This is the frame and cylinder of a small air gripper; 1,500 a year. Datum: front face x = 0, cylinder axis y = z = 0, ports up.

- Two steel jaws, stacked 13.74 mm high and 12.44 mm deep, slide along y behind a cover held by four M3 screws at y, z = ±9.6.
- Two 2.8 mm levers, centred at z = ±3.9, turn on 2 × 18 pins at x = 15.5, y = ±5. Their forks take a 2.5 × 10 drive pin, upright in the rod, that travels from x = 17.7 to 13.1.
- A 4.76 mm rod passes to a 12.6 mm piston that stops at x = 27.2. Its seal sweeps x = 29.7 to 36.3.
- A 12.92 mm plug with a 13.92 mm flange seats at x = 42.6, under a 14 mm bore retaining ring.
- A 2.5 mm upright pin in the rod travels from x = 8.8 to 4.2 and must stop it twisting.
- Top: #10-32 ports at x = 27.3 and 40; mounting screws at x = 27.3, y = ±9.

Air reaches 10.3 bar. Unthrottled air must not slam the piston.

The body must be light, hold pressure and serve as a slide. I use 6061-T6, sawn from 25.4 mm square bar, milled from four sides and hard anodised.

The jaw channel is 12.5 deep and 13.8 high, leaving 0.03 mm at each sliding face before coating. Behind it, a pocket open to the front lets the levers in. Slots 2.6 wide, above and below, guide the upright pin and take the twist as a couple.

The bore steps from 12.7 to 13 and 14 mm toward the rear, with 30 degree lead-ins, so seals are not dragged over the rear passage or ring groove. Air enters through 0.6 mm passages at x = 27.8 and 38.8. They throttle the piston and lie outside its seal's sweep. Boring the cylinder after drilling them removes their burrs.

The rear port is drilled 5.9 deep, leaving 0.5 mm above the plug bore. Both ports must be finished with a flat-bottomed 4.05 mm drill: at full diameter to that depth, a 118 degree point would reach 1.2 mm further, break into the cylinder and let air past the throttles.

CAD program (build123d, mm):

```python
"""Body."""

from collections import namedtuple
from math import radians, sqrt, tan
from build123d import *

Thread = namedtuple("Thread", "d pitch drill mouth")
UNF_10 = Thread(4.83, 25.4 / 32, 4.05, 5.0)  # #10-32 UNF
UNC_8 = Thread(4.17, 25.4 / 32, 3.45, 4.3)  # #8-32 UNC
UNC_6 = Thread(3.51, 25.4 / 32, 2.7, 3.9)  # #6-32 UNC
UNC_4 = Thread(2.84, 25.4 / 40, 2.25, 2.9)  # #4-40 UNC
M3 = Thread(3.0, 0.5, 2.5, 3.3)
M2_5 = Thread(2.5, 0.45, 2.05, 2.8)
EDGE, FINE_EDGE = 0.3, 0.2  # chamfers on outside edges and lead-ins
BODY_L, BODY_W, BODY_H, BODY_R = 44.45, 25.4, 25.4, 0.4
AXIS_Z = 12.5
TOP, BOTTOM = BODY_H - AXIS_Z, -AXIS_Z
GROOVE_Y, GROOVE_W, GROOVE_DEPTH = 7.1, 6.4, 0.4
CHANNEL_DEPTH, CHANNEL_H = 12.5, 13.8
SLOT_X, RECESS_W, RECESS_DEPTH, SLOT_W = 9.9, 5.0, 1.5, 2.6  # target slot, by the centre of its round end
MOUNT_X, MOUNT_Y = 27.3, 9.0  # through holes for #4 or M3 screws, tapped #8-32 from below
HEAD_POCKET_W, HEAD_POCKET_DEPTH = 6.35, 3.8
MOUNT_THREAD = 7.0
FOOT_X = (17.6, 35.2)  # each has a #6-32 hole and a dowel hole
FOOT_HOLES = [(FOOT_X[0], MOUNT_Y), (FOOT_X[1], -MOUNT_Y)]
FOOT_THREAD, FOOT_DRILL = 5.5, 7.0
DOWEL_D, DOWEL_DEPTH = 3.175, 3.2  # for 1/8 inch dowels
DOWEL_DRILL, DOWEL_DRILLED, DOWEL_MOUTH = 3.0, 3.8, 3.7
REAR_HOLES = [(MOUNT_Y, -MOUNT_Y), (-MOUNT_Y, MOUNT_Y)]  # #6-32, y and z
REAR_DOWELS = [(MOUNT_Y, MOUNT_Y), (-MOUNT_Y, -MOUNT_Y)]
BRACKET_X = (20.7, 33.7)  # #4-40 for a switch bracket
BRACKET_THREAD, BRACKET_DRILL = 3.8, 4.8
PORT_X = (27.3, 40.0)
PORT_THREAD, PORT_DRILL = 4.7, 5.9  # a bottoming tap with one pitch of lead leaves 3.9 of full thread
PASSAGE_D, PASSAGE_X = 0.6, (27.8, 38.8)  # beyond the piston seal's travel
BORE_D, BORE_FLOOR = 12.7, 27.2
ROD_GUIDE_D = 4.85  # No. 11 reamer; the anodising leaves 0.065 of play on the rod
ROD_SEAT_D, ROD_SEAT_W = 8.0, 2.6  # closed groove for a 5/16 inch U-cup, with room for the anodising
GLAND_D, GLAND_T = 6.8, 0.9  # the wall that keeps the cup in
ROD_SEAT_X = BORE_FLOOR - GLAND_T - ROD_SEAT_W
PLUG_BORE_D, PLUG_BORE_X = 13.0, 38.0  # the rear passage opens into this wider part
RING_BORE_D, PLUG_SHOULDER = 14.0, 42.6
RING_GROOVE_D, RING_GROOVE_W, RING_X = 14.6, 0.56, 43.1  # for a light spiral retaining ring in a 14 bore
BORE_LEAD, LEAD_ANGLE = 0.25, 30  # lead-ins for the seals
VENT_D, VENT_DEPTH, VENT_Z = 4.0, 0.3, 4.0  # lets the air under the piston's boss while it lies on the floor
PIVOT_X, PIVOT_Y = 15.5, 5.0
PIVOT_D, PIVOT_L = 2.0, 18.0  # h6, a slip fit in the body
KNOCK_OUT_D = 1.8
SET_SCREW_L, SET_SCREW_SINK = 3.0, 0.2
SET_THREAD, SET_DRILL = 3.9, 4.7
PIVOT_FOOT = TOP - GROOVE_DEPTH - SET_SCREW_SINK - SET_SCREW_L - PIVOT_L
PIVOT_STEP = PIVOT_FOOT + (PIVOT_D - sqrt(PIVOT_D ** 2 - KNOCK_OUT_D ** 2)) / 2  # the round end sits on the knock-out hole
LEVER_T, LEVER_Z = 2.8, 2.5
LEVER_MID = LEVER_Z + LEVER_T / 2
POCKET_FLOOR, POCKET_W, POCKET_R = 20.6, 6.0, 1.3
WING_Y, WING_H = 10.7, LEVER_T + 0.2  # wide enough for the lever to pass beside the drive pin
SHELF_X, SHELF_Y = 18.0, 7.2  # a step in the wing's floor: the lever's back lands on it, and slides along it onto the pin
SCREW_OFFSET = 9.6
SCREW_SPOTS = [(a * SCREW_OFFSET, b * SCREW_OFFSET) for a, b in ((1, 1), (-1, 1), (-1, -1), (1, -1))]
SCREW_THREAD = 7.3
SCREW_DRILL = 8.5
DOWN = (Align.CENTER, Align.CENTER, Align.MAX)


def tapped_hole(thread, depth, drilled, angle=90):
    """A countersunk, tapped blind hole at each current location."""
    CounterSinkHole(thread.d / 2, thread.mouth / 2, depth, angle)
    Hole(thread.drill / 2, drilled)


def dowel_hole():
    CounterSinkHole(DOWEL_D / 2, DOWEL_MOUTH / 2, DOWEL_DEPTH, 90)
    Hole(DOWEL_DRILL / 2, DOWEL_DRILLED)


def lever_pocket(reach):
    """A way for the rod, with a wing for each lever: the upper one toward +y, the lower one toward -y."""
    with BuildSketch() as pocket:
        Rectangle(POCKET_W, 2 * LEVER_MID + WING_H)
        with Locations((reach / 2, LEVER_MID), (-reach / 2, -LEVER_MID)):
            Rectangle(reach, WING_H)
        fillet([v for v in pocket.vertices() if abs(v.X) > reach - 1 or v.X * v.Y < 0 and abs(v.X) > 1], POCKET_R)
    return pocket.sketch


def lead_in(x, d, size=BORE_LEAD):
    """The two corners of a cone that opens a bore of diameter d toward the rear, at x."""
    return (x, d / 2 + size), (x - size / tan(radians(LEAD_ANGLE)), d / 2)


top = Plane.XY.offset(TOP)
under = Plane((0, 0, BOTTOM), x_dir=(1, 0, 0), z_dir=(0, 0, -1))  # its y is the body's -y
front = Plane((0, 0, 0), x_dir=(0, -1, 0), z_dir=(-1, 0, 0))
rear = Plane.YZ.offset(BODY_L)
wings, pocket = lever_pocket(WING_Y), lever_pocket(SHELF_Y)
with BuildPart() as body:
    with BuildSketch(Plane.YZ):
        with Locations((0, (TOP + BOTTOM) / 2)):
            RectangleRounded(BODY_W, BODY_H, BODY_R)
    extrude(amount=BODY_L)
    chamfer(body.edges().filter_by(Axis.X, reverse=True), EDGE)
    with Locations((BODY_L / 2, GROOVE_Y, TOP), (BODY_L / 2, -GROOVE_Y, TOP)):
        Box(BODY_L, GROOVE_W, GROOVE_DEPTH, align=DOWN, mode=Mode.SUBTRACT)

    # Jaw channel and lever pocket
    with BuildSketch(Plane.XZ):
        Polygon((0, 0), (0, CHANNEL_H / 2 + EDGE), (EDGE, CHANNEL_H / 2), (CHANNEL_DEPTH, CHANNEL_H / 2), (CHANNEL_DEPTH, 0), align=None)
        mirror(about=Plane.XZ)
    extrude(amount=BODY_W / 2, both=True, mode=Mode.SUBTRACT)
    extrude(Plane.YZ * wings, SHELF_X, dir=(1, 0, 0), mode=Mode.SUBTRACT)
    chamfer(body.faces().filter_by(Axis.X).filter_by_position(Axis.X, CHANNEL_DEPTH - 1, CHANNEL_DEPTH + 1)[0].inner_wires().edges(), EDGE)
    extrude(Plane.YZ * pocket, POCKET_FLOOR, dir=(1, 0, 0), mode=Mode.SUBTRACT)
    with Locations(front), Locations(*SCREW_SPOTS):
        tapped_hole(M3, SCREW_THREAD, SCREW_DRILL)

    # From the rear: ring groove, plug bore, cylinder, the rod seal's groove, and the rod guide with its lead-in
    with BuildSketch():
        Polygon(
            (POCKET_FLOOR, 0), (BODY_L, 0), *lead_in(BODY_L, RING_BORE_D, FINE_EDGE),
            (RING_X + RING_GROOVE_W, RING_BORE_D / 2), (RING_X + RING_GROOVE_W, RING_GROOVE_D / 2),
            (RING_X, RING_GROOVE_D / 2), (RING_X, RING_BORE_D / 2), (PLUG_SHOULDER, RING_BORE_D / 2),
            *lead_in(PLUG_SHOULDER, PLUG_BORE_D), *lead_in(PLUG_BORE_X, BORE_D, (PLUG_BORE_D - BORE_D) / 2),
            (BORE_FLOOR, BORE_D / 2), *lead_in(BORE_FLOOR, GLAND_D),
            (ROD_SEAT_X + ROD_SEAT_W, GLAND_D / 2), (ROD_SEAT_X + ROD_SEAT_W, ROD_SEAT_D / 2), (ROD_SEAT_X, ROD_SEAT_D / 2),
            (ROD_SEAT_X, ROD_GUIDE_D / 2), (POCKET_FLOOR + EDGE, ROD_GUIDE_D / 2), (POCKET_FLOOR, ROD_GUIDE_D / 2 + EDGE), align=None)
    revolve(axis=Axis.X, mode=Mode.SUBTRACT)
    with Locations(Plane.YZ.offset(BORE_FLOOR)), Locations((0, VENT_Z)):
        Hole(VENT_D / 2, VENT_DEPTH)

    # Rear mounting face
    with Locations(rear):
        with Locations(*REAR_HOLES):
            tapped_hole(UNC_6, FOOT_THREAD, FOOT_DRILL)
        with Locations(*REAR_DOWELS):
            dowel_hole()

    # Top face: ports with their passages, bracket holes, pivots, through holes
    with Locations(top):
        with Locations(*[(x, 0) for x in PORT_X]):
            tapped_hole(UNF_10, PORT_THREAD, PORT_DRILL)
        with Locations(*[(x, 0) for x in PASSAGE_X]):
            Hole(PASSAGE_D / 2, TOP)
        with Locations(*[(x, 0) for x in BRACKET_X]):
            tapped_hole(UNC_4, BRACKET_THREAD, BRACKET_DRILL)
        with Locations((PIVOT_X, PIVOT_Y, -GROOVE_DEPTH), (PIVOT_X, -PIVOT_Y, -GROOVE_DEPTH)):
            tapped_hole(M2_5, SET_THREAD, SET_DRILL)
        with Locations((PIVOT_X, PIVOT_Y), (PIVOT_X, -PIVOT_Y)):
            Hole(PIVOT_D / 2, TOP - PIVOT_STEP)
            Hole(KNOCK_OUT_D / 2, BODY_H)
        with Locations((MOUNT_X, MOUNT_Y), (MOUNT_X, -MOUNT_Y)):
            Hole(UNC_8.drill / 2, BODY_H)

    # Head pockets, open to the sides
    with BuildSketch(top):
        for side in (1, -1):
            SlotCenterPoint((MOUNT_X, side * BODY_W / 2), (MOUNT_X, side * MOUNT_Y), HEAD_POCKET_W)
    extrude(amount=-HEAD_POCKET_DEPTH, mode=Mode.SUBTRACT)

    # Target slots in their recesses: the pin runs in both and keeps the rod from turning
    with BuildSketch(top, under):
        SlotCenterToCenter(2 * SLOT_X, RECESS_W)
    extrude(amount=-RECESS_DEPTH, mode=Mode.SUBTRACT)
    with BuildSketch(top):
        SlotCenterToCenter(2 * SLOT_X, SLOT_W)
    extrude(amount=-BODY_H, mode=Mode.SUBTRACT)

    # Bottom mounting face
    with Locations(under):
        with Locations((MOUNT_X, MOUNT_Y), (MOUNT_X, -MOUNT_Y)):
            tapped_hole(UNC_8, MOUNT_THREAD, MOUNT_THREAD)
        with Locations(*[(x, -y) for x, y in FOOT_HOLES]):
            tapped_hole(UNC_6, FOOT_THREAD, FOOT_DRILL)
        with Locations(*[(x, 0) for x in FOOT_X]):
            dowel_hole()

result = body.part
```
